One shape must serve both ends of a wound motor core; 40,000 a year. Core's end face is 0, outwards positive, mm.

- Core: bore 31.6; nine teeth 6 wide, at 30° and every 40° on; slots from 16.7 from the axis to about 27 beside the teeth and 28.8 midway between them, lined with paper that passes through the part. Grooves behind each tooth are 3.2 wide, floor 30.2 from the axis.
- It keeps the needle-wound coil off the core's end. The turns build up to 4.2 at the bore side and 7.5 at the back.
- A ring-shaped board, 62 outside and 33 inside, rests at 9.
- Eighteen 0.8 mm pins, soldered later, stand 28.3 out along the teeth and 5 to each side, starting at 2.5.
- A housing pin at 270°, its tip 30.5 from the axis, passes the rim during assembly.
- Up to 155 °C, potted in epoxy afterwards.

The part meets solder heat and 155 °C in thin sections, so I mould it in PPS with 40 % glass. It parts at the face on the core, and everything but the tabs draws one way. Fences, walls and posts have 0.5° of draft.

A 2 mm plate follows the teeth and covers the core's end. The wire is pulled tight round its outer edges along the teeth: left square, glass-filled PPS can cut the enamel there, and the paper ends level with the plate, so it is no sure guard. These edges therefore have a 0.5 radius between fence and wall. On each tooth a fence 5.5 high holds the turns back from the bore. Behind them a wall rises to 9, so it clears the 7.5 coil and carries the board too. Posts 2.2 square and 5 high hold the pins in holes of 0.79. That press strains the PPS by about 1.3 %, which needs a trial.

Four tabs, 3.1 wide and 3 long, centre the part in the core's grooves. The gate sits on a flat at 270°, 29.6 from the axis. The housing pin passes it with 0.9 to spare, so a small gate mark does no harm.

CAD program (FreeCAD, mm):

```python
"""Insulator. The same at both ends of the stack; the paper passes through its slots."""

import math
import FreeCAD as App
import Part
from FreeCAD import Vector

STATOR_BORE = 31.6
TEETH, FIRST_SLOT = 9, 10
PITCH = 360 / TEETH
FIRST_TOOTH = FIRST_SLOT + PITCH / 2
TOOTH_W, SHOE_AT, YOKE_AT, TIP_AT, MOUTH, SLOT_CORNER = 6, 17.5, 27.1, 16.7, 2.6, 0.3
CHANNEL_W, CHANNEL_AT = 3.2, 30.2  # grooves in the stack's back, for the brake leads, the pin and the insulators' tabs
END_PLATE, FENCE_U, FENCE_H, WALL_U, WALL_W, WALL_H = 2, (16.3, 17.5), 5.5, (27.2, 28.6), 6.4, 9  # insulator; u runs out along a tooth
POST_W, POST_H, TAB_T, TAB_L, TAB_ANGLES, MOULD_DRAFT = 2.2, 5, 1, 3, (70, 110, 190, 350), 0.5
GATE_AT = CHANNEL_AT - 0.6
TERMINAL_U = 28.3
TERMINAL_OFF = 5
TERMINAL_D = 0.8
TERMINAL_GRIP = 0.01
TERMINAL_AT = 2.5
WIRE_EDGE_R = 0.5  # on the plate's edges along the teeth, so that they don't cut the wire's enamel
Z = Vector(0, 0, 1)


def slot_points(inset=0):
    """The corners of a slot that lies along +X, set in from the iron by inset."""
    half = math.radians(PITCH / 2)
    flank, yoke = TOOTH_W / 2 + inset, YOKE_AT - inset
    side = [(u * math.cos(half) + flank * math.sin(half), flank * math.cos(half) - u * math.sin(half)) for u in (SHOE_AT + 0.6 * inset, yoke)]
    lower = [(TIP_AT + inset, -MOUTH / 2 + 0.2 * inset), *side]
    return [*lower, (yoke / math.cos(half), 0), *[(x, -y) for x, y in reversed(lower)]]


def iron_slot_points():
    """A slot with its mouth, which runs out into the bore."""
    return [(STATOR_BORE / 2 - 1, -MOUTH / 2), *slot_points(), (STATOR_BORE / 2 - 1, MOUTH / 2)]


def polar(angle, u, v=0):
    """A place u out along the direction at angle and v across it."""
    return App.Placement(Vector(), App.Rotation(Z, angle)) * App.Placement(Vector(u, v, 0), App.Rotation())


def on_teeth(u, *across):
    """Places on each tooth, u out along it and so far across it."""
    return [polar(FIRST_TOOTH + k * PITCH, u, v) for k in range(TEETH) for v in across or (0,)]


def copies(shape, places):
    """The shape at each of the places."""
    return [shape.transformed(place.toMatrix()) for place in places]


def slots():
    """All nine slots."""
    points = [Vector(x, y, 0) for x, y in iron_slot_points()]
    slot = Part.Face(Part.makePolygon(points + points[:1])).extrude(Vector(0, 0, END_PLATE))
    slot = slot.makeFillet(SLOT_CORNER, [e for e in slot.Edges if e.BoundBox.ZLength > END_PLATE / 2])
    return copies(slot, [polar(FIRST_SLOT + k * PITCH, 0) for k in range(TEETH)])


def rectangle(length, width, z=0, radius=0):
    """A wire round the Z axis at height z, with rounded corners if there is a radius."""
    x, y = length / 2 - radius, width / 2 - radius
    corners = [Vector(x, y, z), Vector(-x, y, z), Vector(-x, -y, z), Vector(x, -y, z)]
    if not radius:
        return Part.makePolygon(corners + corners[:1])
    arcs = [Part.makeCircle(radius, corner, Z, 90 * k, 90 * k + 90) for k, corner in enumerate(corners)]
    edges = []
    for k, arc in enumerate(arcs):
        following = arcs[(k + 1) % 4]
        edges += [arc, Part.makeLine(arc.valueAt(arc.LastParameter), following.valueAt(following.FirstParameter))]
    return Part.Wire(edges)


def drafted(length, width, z, height, draft, radius=0):
    """A block that stands on height z and narrows by the draft on every side."""
    inset = abs(height) * math.tan(math.radians(draft))
    base = rectangle(length, width, z, radius)
    end = rectangle(length - 2 * inset, width - 2 * inset, z + height, radius - inset if radius else 0)
    return Part.makeLoft([base, end], True, True)


TERMINALS = on_teeth(TERMINAL_U, TERMINAL_OFF, -TERMINAL_OFF)

# What the radius takes off both edges of a tooth along +X, from fence to wall
span = WALL_U[0] - FENCE_U[1]
tooth = Part.makeBox(span, TOOTH_W, END_PLATE, Vector(FENCE_U[1], -TOOTH_W / 2, 0))
tooth = tooth.makeFillet(WIRE_EDGE_R, [e for e in tooth.Edges if e.BoundBox.XLength > span / 2 and e.CenterOfMass.z > END_PLATE / 2])
rounding = Part.makeBox(span, TOOTH_W + 1, 2 * WIRE_EDGE_R, Vector(FENCE_U[1], -(TOOTH_W + 1) / 2, END_PLATE - WIRE_EDGE_R)).cut(tooth)

insulator = Part.makeCylinder(CHANNEL_AT, END_PLATE)
insulator = insulator.cut([Part.makeCylinder(STATOR_BORE / 2 + 0.2, END_PLATE), *slots()])
tab = Part.Face(rectangle(2 * TAB_T, CHANNEL_W - 0.1, 0, SLOT_CORNER)).extrude(Vector(0, 0, END_PLATE))
insulator = insulator.fuse(copies(tab, [polar(a, CHANNEL_AT + 0.1) for a in TAB_ANGLES])).removeSplitter()
insulator = insulator.cut(Part.makeBox(CHANNEL_AT, CHANNEL_AT, END_PLATE, Vector(-CHANNEL_AT / 2, -GATE_AT - CHANNEL_AT, 0)))

# Rounded edges, round which the wire is pulled
insulator = insulator.cut(copies(rounding, on_teeth(0)))

# Tabs that centre it in the stack's grooves
tab = drafted(TAB_T, CHANNEL_W - 0.1, 0, -TAB_L, 2 * MOULD_DRAFT, SLOT_CORNER)
insulator = insulator.fuse(copies(tab, [polar(a, CHANNEL_AT + 0.1 + TAB_T / 2) for a in TAB_ANGLES])).removeSplitter()

# On each tooth a fence inside the coil and a wall outside it, which carries the board
for (inside, outside), width, height in ((FENCE_U, TOOTH_W - 0.4, FENCE_H), (WALL_U, WALL_W, WALL_H)):
    block = drafted(outside - inside, width, END_PLATE, height - END_PLATE, MOULD_DRAFT)
    insulator = insulator.fuse(copies(block, on_teeth((inside + outside) / 2))).removeSplitter()

# Posts for the terminal pins
post = drafted(POST_W, POST_W, END_PLATE, POST_H - END_PLATE, MOULD_DRAFT)
insulator = insulator.fuse(copies(post, TERMINALS)).removeSplitter()
hole = Part.makeCylinder((TERMINAL_D - TERMINAL_GRIP) / 2, POST_H, Vector(0, 0, TERMINAL_AT))
insulator = insulator.cut(copies(hole, TERMINALS))

result = insulator
Part.show(result)
```
